A bought screw presenter stands on a mounting plate, and a robot picks screws from a fixed point 21 mm behind its front face. Please design the small piece that ties that front face to the plate, so that the pick point stays where it was set.

Datum: the plate's top, at the middle of the presenter's front face. The presenter has two M3 threads in that face, 5.5 mm either side of the middle and 19.5 mm up. The plate has countersunk M3 holes from below at the same spacing, 3.5 mm in front of the face; 8 mm of each screw stands above the plate.

The plate ends 9 mm in front of the face, and screw heads on the presenter begin 30.5 mm up. The robot presses down on the pick point with up to 70 N, most of which goes straight into the presenter's base. We need 600 a year.

Two pairs of M3 screws meet here at right angles, so a plain block is enough. It is milled from 6061-T6 flat bar and anodised.

The block is 23 mm wide, 7 mm thick and 24 mm high. With the plate's screws 3.5 mm in front of the face, 7 mm puts their threads in the middle of the thickness, with 2 mm of metal on each side. It also stays within the plate's 9 mm. The height leaves 4.5 mm above the upper holes' centres and ends 6.5 mm below the presenter's screw heads.

The foot's threads are 9 mm deep for 8 mm of screw. Their core holes end 10 mm up, and the cross holes begin at 17.8 mm, so the two pairs can share the same spacing without meeting. The cross holes are 3.4 mm, which lets the block settle on the plate before its screws are tightened.

The part in CadQuery (millimetres):

```python
"""Presenter stop. z = 0 is the plate's underside, so the brief's datum, on the plate's top, lies at z = 8."""

import cadquery as cq

PITCH = {3: 0.5, 4: 0.7, 5: 0.8, 6: 1, 8: 1.25}  # ISO metric coarse
CLEARANCE = {3: 3.4, 4: 4.5, 5: 5.5, 6: 6.6, 8: 9, 16: 16.2}  # ISO 273 medium up to M8; M16 is closer
PRESENTER_PLATE = (120, 200, 8)
PRESENTER_STOP = (23, 7, 24)
PRESENTER_STOP_SCREWS = (-5.5, 5.5)


def tapped(body, plane, points, m, depth):
    """A blind thread, with two pitches of its core hole beyond it."""
    pitch = PITCH[m]
    return (
        body.copyWorkplane(cq.Workplane(plane))
        .pushPoints(points)
        .hole(m, depth)
        .pushPoints(points)
        .hole(round(m - pitch, 1), depth + 2 * pitch)
    )


width, thick, high = PRESENTER_STOP
foot = PRESENTER_PLATE[2]
stop = (
    cq.Workplane("XY", origin=(0, -thick / 2, foot))
    .box(width, thick, high, centered=(True, True, False))
    .copyWorkplane(cq.Workplane("XZ", origin=(0, -thick, foot + high - 4.5)))
    .pushPoints([(x, 0) for x in PRESENTER_STOP_SCREWS])
    .hole(CLEARANCE[3], thick)
)
underside = cq.Plane(origin=(0, -thick / 2, foot), xDir=(1, 0, 0), normal=(0, 0, -1))
stop = tapped(stop, underside, [(x, 0) for x in PRESENTER_STOP_SCREWS], 3, 9)

result = stop
```
